The welded chassis of a self-driving pitch marker ends at the front in two upright 3 mm aluminium side sheets, 148 mm apart over their outsides, whose cut ends must be covered from 252 to 343 mm above the ground. Between them, flush with those ends, stands a 3 mm aluminium panel, 112 mm wide and centred, from 254 to 342 mm above the ground; the part is carried by this panel alone and must leave at least 80 x 65 mm of it in view. It meets hands, light knocks, rain and sun, is coated together with the chassis, and is needed 200 times a year.

This is a flat facing frame, so one laser cut makes it. I use 3 mm 5052, which welds to the panel behind and takes the same powder coat.

The outline is 148 x 91 mm, the same as over both side sheets' ends. Its corners are square, like the sheets' own: a 2 mm radius would leave up to 0.8 mm of each sheet's corner bare, where hands reach. The window is 92 x 74 mm, more than the view asked for. It still leaves the frame lapping the panel by 10 mm at each side and by 7 mm above and below.

That lap gives a weld its place: a seam can run along the window's edge from the front, where the torch has free access. The window's corners have a 4 mm radius. Since hands reach the edges, the plate is tumbled before welding, and it is small enough for that. Tumbling also blunts the outer corners, to a radius of about 0.3 mm; that bares only about 0.1 mm of a sheet's corner, and the powder coat closes over it.

CAD program (build123d, mm):

```python
"""Nose plate."""

import math
from build123d import *

T = 3
NOSE_X = 870
NOSE_Y = 74
CHIN = 252
NOSE_TOP = 343


def shape(points):
    """A flat outline through (x, y) or (x, y, corner radius)."""
    edges, corners = [], []
    for before, here, after in zip(points[-1:] + points, points, points[1:] + points[:1]):
        p = Vector(*here[:2])
        u, v = (Vector(*before[:2]) - p).normalized(), (Vector(*after[:2]) - p).normalized()
        r, half = sum(here[2:]), math.radians(u.get_angle(v)) / 2
        corners.append((p + u * r / math.tan(half), p + (u + v).normalized() * r * (1 / math.sin(half) - 1), p + v * r / math.tan(half)) if r else (p, p, p))
    for (a, mid, b), following in zip(corners, corners[1:] + corners[:1]):
        if (a - b).length > 1e-6:
            edges.append(Edge.make_three_point_arc(a, mid, b))
        if (b - following[0]).length > 1e-6:
            edges.append(Edge.make_line(b, following[0]))
    face = Face(Wire(edges))
    return face if face.normal_at().Z > 0 else -face


def box(x0, x1, y0, y1, r=0):
    return [(x0, y0, r), (x1, y0, r), (x1, y1, r), (x0, y1, r)]


def plate(plane, outline, t, holes=(), windows=(), mode=Mode.ADD):
    """Sketches an outline with its holes (x, y, d) and windows, and extrudes it."""
    with BuildSketch(plane) as sketch:
        add(shape(outline) if isinstance(outline, list) else outline)
        for x, y, d in holes:
            with Locations((x, y)):
                Circle(d / 2, mode=Mode.SUBTRACT)
        for window in windows:
            add(shape(window) if isinstance(window, list) else window, mode=Mode.SUBTRACT)
    extrude(sketch.sketch, amount=t, dir=plane.z_dir, mode=mode)


def across(x):
    """Sketch plane with x to the left and y up, at this x; it extrudes forward."""
    return Plane.YZ.offset(x)


with BuildPart() as p:
    plate(across(NOSE_X), box(-NOSE_Y, NOSE_Y, CHIN, NOSE_TOP), T, windows=[box(-46, 46, CHIN + 9, NOSE_TOP - 8, 4)])  # square outside, like the sheets' ends that it covers

result = p.part
```
